A back-support suit has a rocking metal carrier behind the spine. Two strap loops pass across the carrier's flat back and must not creep along it. We need the piece that keeps them in place.

- Heights are from a datum 10 mm above the carrier's pivot.
- Latex loop: 25 mm wide, centred at -116, three plies of 3 mm where its ends lap.
- Webbing loop: 20 mm wide, centred at -83.5, three plies of 1.5 mm.
- The carrier offers two M5 threads on its centreline, at -133.5 and -68.5. Its back is flat for 50 mm across, but for a pocket 24 mm wide from -127 to -75.
- In a deep stoop the latex pushes up along the carrier with about 140 N, the webbing with about 400 N.
- The loops must be replaceable. No sharp edge may touch them.
- Outdoor use, under a cloth cover.
- 200 a year.

When taut, the loops press on the carrier by themselves, so this piece only has to fence them in. Three ribs reach to the carrier's back, the middle one over its pocket, and leave channels of 26 and 21 mm, 1 mm more than each loop. The channels are 10 mm deep, because three latex plies stack to just over 9. A 3 mm back joins the ribs.

The ribs are 9 mm thick, so the outer two can take the M5 screws through 5.5 mm holes. The top rib sees most: 400 N acting about 7.6 mm from its root is 3 N m. On the 18.5 × 9 mm left beside the hole that makes 12 MPa, which is trivial for 6061-T6.

At 200 a year it is milled from bar. Outline, ribs and holes are cut from the rib side, then the back is faced. Corners of 4 mm radius on ribs and outline spare the straps' edges, but not their faces: when the wearer stands upright, the webbing hangs slack and can lift 5 mm, onto the back's inner edges at both ends of each channel. So these four edges have a radius of 1 mm, cut from the rib side. It runs 0.5 mm past each side of the channel, beyond the loops' reach. All other edges are broken by 0.3 mm, by a note on the drawing. The piece is anodised for outdoor use.

CAD program (build123d, mm):

```python
"""Band keeper. Its ribs stand on the carrier's back at z = 0, and z points away from it. The brief's heights run along y, from the same datum."""

from build123d import *

NARROW = 25
M5_CLEAR = 5.5
BAND_Z = -116
CHECK_WIDTH = 20
KEEPER_WIDTH, KEEPER, KEEPER_RIB, KEEPER_CORNER, KEEPER_EDGE, CHANNEL, CHANNEL_PLAY = 24, 13, 9, 4, 1, 10, 1
CHECK_Z = BAND_Z + (NARROW + CHECK_WIDTH) / 2 + CHANNEL_PLAY + KEEPER_RIB
RIB_LEVELS = [z + way * (width + CHANNEL_PLAY + KEEPER_RIB) / 2 for z, width, way in ((BAND_Z, NARROW, -1), (BAND_Z, NARROW, 1), (CHECK_Z, CHECK_WIDTH, 1))]
KEEPER_SCREWS = [(0, z) for z in RIB_LEVELS[::2]]


def keeper_outline():
    with BuildSketch() as outline:
        with Locations((0, (RIB_LEVELS[0] + RIB_LEVELS[-1]) / 2)):
            RectangleRounded(KEEPER_WIDTH, RIB_LEVELS[-1] - RIB_LEVELS[0] + KEEPER_RIB, KEEPER_CORNER)
    return outline.sketch


def keeper_ribs():
    with BuildSketch() as ribs:
        with Locations(*[(0, z) for z in RIB_LEVELS]):
            RectangleRounded(KEEPER_WIDTH, KEEPER_RIB, KEEPER_CORNER)
    return ribs.sketch


def edge_waste():
    """What is cut away to round the back's inner edges, across and away from the carrier."""
    with BuildSketch() as waste:
        with Locations(*[(side * KEEPER_WIDTH / 2, CHANNEL) for side in (-1, 1)]):
            Rectangle(2 * KEEPER_EDGE, 2 * KEEPER_EDGE)
        with Locations(*[(side * (KEEPER_WIDTH / 2 - KEEPER_EDGE), CHANNEL + KEEPER_EDGE) for side in (-1, 1)]):
            Circle(KEEPER_EDGE, mode=Mode.SUBTRACT)
    return waste.sketch


with BuildPart() as keeper:
    extrude(Pos(0, 0, CHANNEL) * keeper_outline(), KEEPER - CHANNEL)
    extrude(keeper_ribs(), CHANNEL)
    # Rounded wherever a loop can touch; all other edges are broken by 0.3, by a note on the drawing
    for z, width in ((BAND_Z, NARROW), (CHECK_Z, CHECK_WIDTH)):
        extrude(Plane.XZ.offset(-z) * edge_waste(), width / 2 + CHANNEL_PLAY, both=True, mode=Mode.SUBTRACT)
    with Locations(*KEEPER_SCREWS):
        Hole(M5_CLEAR / 2)

result = keeper.part
```
